Two steel links, each 2 mm thick, lie back to back and must turn on each other for the life of a folding conveyor. This pin holds them together through their 8.1 mm holes.

The links also have to skew slightly when the bed is steered round a curve, so they need 1 mm of free play along the pin, the same in every joint and not left to the fitter. Shear between the links reaches 2,600 N. The links are channels with 18 mm of flat web round the hole; the pin's ends must sit within that flat. The pin is never taken out. It runs dry, in damp and dust. 351,000 a year.

The play must come from the part and not from how hard it is set. So the solid shank is 5 mm long for 4 mm of links, and only the hollow tail beyond it is rolled over. The tail spreads to 12 mm and cannot pull through an 8.1 mm hole.

The shank is 8 mm and solid across both links, so 2,600 N makes 2,600 / 50.3 = 52 N/mm² in shear. Soft C10C carries that and still lets the tail roll without splitting. The tail's 5.5 mm bore keeps the setting force low.

The head is 14 mm across and 3 mm high, and sits inside the 18 mm flat. Cold heading forms head, shank and hollow, which suits 351,000 a year. Zinc plate follows.

The part in FreeCAD (millimetres):

```python
"""Pivot rivet. Semi-tubular rivet as set: its solid shank is longer than the two links, which stay free."""

import FreeCAD as App
import Part
from FreeCAD import Vector

LINK_T = 2
PIVOT_D = 8
RIVET_HEAD_D, RIVET_HEAD_H = 14, 3
RIVET_TAIL_D, RIVET_TAIL_H, RIVET_BORE, RIVET_PLAY = 12, 1.6, 5.5, 1
RIVET_GRIP = 2 * LINK_T + RIVET_PLAY
TAIL_END = Vector(0, 0, -RIVET_GRIP - RIVET_TAIL_H)

head = Part.makeCylinder(RIVET_HEAD_D / 2, RIVET_HEAD_H)
head_rim = [e for e in head.Edges if e.CenterOfMass.z > RIVET_HEAD_H - 0.01]
head = head.makeChamfer(RIVET_HEAD_H / 2, head_rim)

shank = Part.makeCylinder(PIVOT_D / 2, RIVET_GRIP, Vector(0, 0, -RIVET_GRIP))

tail = Part.makeCylinder(RIVET_TAIL_D / 2, RIVET_TAIL_H, TAIL_END)
tail_rim = [e for e in tail.Edges if e.CenterOfMass.z < TAIL_END.z + 0.01]
tail = tail.makeChamfer(RIVET_TAIL_H / 2, tail_rim)

bore = Part.makeCylinder(RIVET_BORE / 2, RIVET_TAIL_H, TAIL_END)

rivet = head.multiFuse([shank, tail]).cut(bore).removeSplitter()

result = rivet
Part.show(result)
```
